Pupils change the two cells of a robot car by hand, so its 41.4 x 89 mm ABS battery box needs a lid that opens without a tool and cannot slide off; 10,000 a year. From the middle of the box's front lower edge, the rim is 20.1 mm up with 1.4 mm walls, the front wall rises to 21.5 mm and has a window 11 mm wide from 17.4 to 19.9 mm, and the rear wall has a catch centred 9 mm to the right, 7 mm wide, standing out 0.7 mm with its underside at 18.8 mm. A switch knob 3 mm square, centred 9.5 mm to the left and 83.3 mm back, rises to 22.7 mm, slides 2.4 mm across the box and must stay within reach.

The window and catch suggest a lid that hooks in at the front and snaps down at the rear. ABS, injection moulded, suits the lid as it does the box. The snap's spring is in the box's rear wall, which is free at the top. The latch is too stubby to bend: 2.2 mm thick and 2.8 mm long, it would strain by 1.5 x 2.2 x 0.6 / 2.8² = 25% to clear the catch by itself, and ABS would break.

The plate is 1.4 mm thick and finishes level with the front wall. Its tongue is 10.4 mm wide and 1.3 mm thick. The window leaves it 0.2 mm above and 1 mm below, which is the room it needs to tilt in.

The latch is 11 mm wide and drops 2.8 mm down the rear wall. Its opening takes the catch with 0.6 mm of overlap, and a slope on its lower edge rides over. Pressing the box wall below the catch lets go.

Two lips run inside the side walls. Their rear ends stop 0.2 mm from the rear wall, so the lid cannot slide back off its tongue. A 6 x 4 mm slot gives the knob 0.3 mm at each end of its travel.

CAD program (CadQuery, mm):

```python
"""Battery lid. Its tongue hooks into the window, and its latch snaps over the catch on the rear wall."""

import math
import cadquery as cq

DRAFT = 0.6
LEAN = math.tan(math.radians(DRAFT))
ON_Z = (True, True, False)
END_PLAY = 0.2
FACE_GAP = 0.1
BOX_W, BOX_L, BOX_H, BOX_WALL, BOX_FLOOR = 41.4, 89, 21.5, 1.4, 1.3
BOX_RIM = BOX_H - BOX_WALL
WINDOW_W, WINDOW_Z = 11, (17.4, 19.9)
CELL_D, CELL_L, CELL_X = 18.4, 68, 9.5  # 18650 with its protection circuit and button top; a bare one of 65 also makes contact
CELL_Z = BOX_FLOOR + CELL_D / 2
PLATE_T = 0.5
SPRING_L = 6
PIP_H = 1.2
FRONT_SEAT = BOX_WALL + LEAN * (BOX_RIM - CELL_Z)  # the contacts lean with the walls that they lie on
REAR_SEAT = FRONT_SEAT + 2 * PLATE_T + PIP_H + SPRING_L + CELL_L
BAY_Y = REAR_SEAT - LEAN * (CELL_Z - BOX_FLOOR) + BOX_WALL
SWITCH_AT = (-CELL_X, (BAY_Y + BOX_L - BOX_WALL) / 2)
SWITCH_THROW = 2.4
LATCH_X, LATCH_W, LATCH_T, LATCH_DROP, CATCH_W, CATCH_OUT, CATCH_Z = 9, 11, 2.3, 2.8, 7, 0.7, 18.8


def latch_window():
    """The room for the box's catch in the lid's latch, open through the top."""
    return cq.Workplane("XY", origin=(LATCH_X, BOX_L + CATCH_OUT / 2, CATCH_Z - FACE_GAP)).box(
        CATCH_W + 0.6, CATCH_OUT + 0.7, BOX_H - CATCH_Z + 1, centered=ON_Z
    )


start, tongue = BOX_WALL + END_PLAY, WINDOW_Z[1] - END_PLAY
lid = (
    cq.Workplane("XY", origin=(0, (start + BOX_L) / 2, BOX_RIM))
    .box(BOX_W, BOX_L - start, BOX_WALL, centered=ON_Z)
    .edges("|Y and >Z")
    .fillet(1.2)
)
hook = (
    cq.Workplane("YZ")
    .polyline([(0.3, tongue - 0.3), (0.3, tongue - 1.3), (start + 1.4, tongue - 1.3), (start + 1.4, BOX_RIM), (start, BOX_RIM), (start, tongue), (0.7, tongue)])
    .close()
    .extrude(WINDOW_W / 2 - 0.3, both=True)
)
lip_x, lip_l = (BOX_W - 2 * BOX_WALL - 1.5) / 2, BOX_L - 10
lips = (  # lips inside the walls; their ends stop the lid from sliding back
    cq.Workplane("XY", origin=(0, BOX_L - start - lip_l / 2, BOX_RIM))
    .pushPoints([(-lip_x, 0), (lip_x, 0)])
    .rect(1.2, lip_l)
    .extrude(-1.5)
)
latch = (
    cq.Workplane("YZ", origin=(LATCH_X, BOX_L, BOX_RIM))
    .polyline([(0, 0), (FACE_GAP, 0), (FACE_GAP, 1 - LATCH_DROP), (FACE_GAP + CATCH_OUT, -LATCH_DROP), (LATCH_T, -LATCH_DROP), (LATCH_T, BOX_WALL), (0, BOX_WALL)])
    .close()
    .extrude(LATCH_W / 2, both=True)
)
switch_slot = cq.Workplane("XY", origin=(*SWITCH_AT, BOX_RIM)).box(SWITCH_THROW + 3.6, 4, BOX_WALL, centered=ON_Z)

result = lid.union(hook).union(lips).union(latch).cut(latch_window()).cut(switch_slot)
```
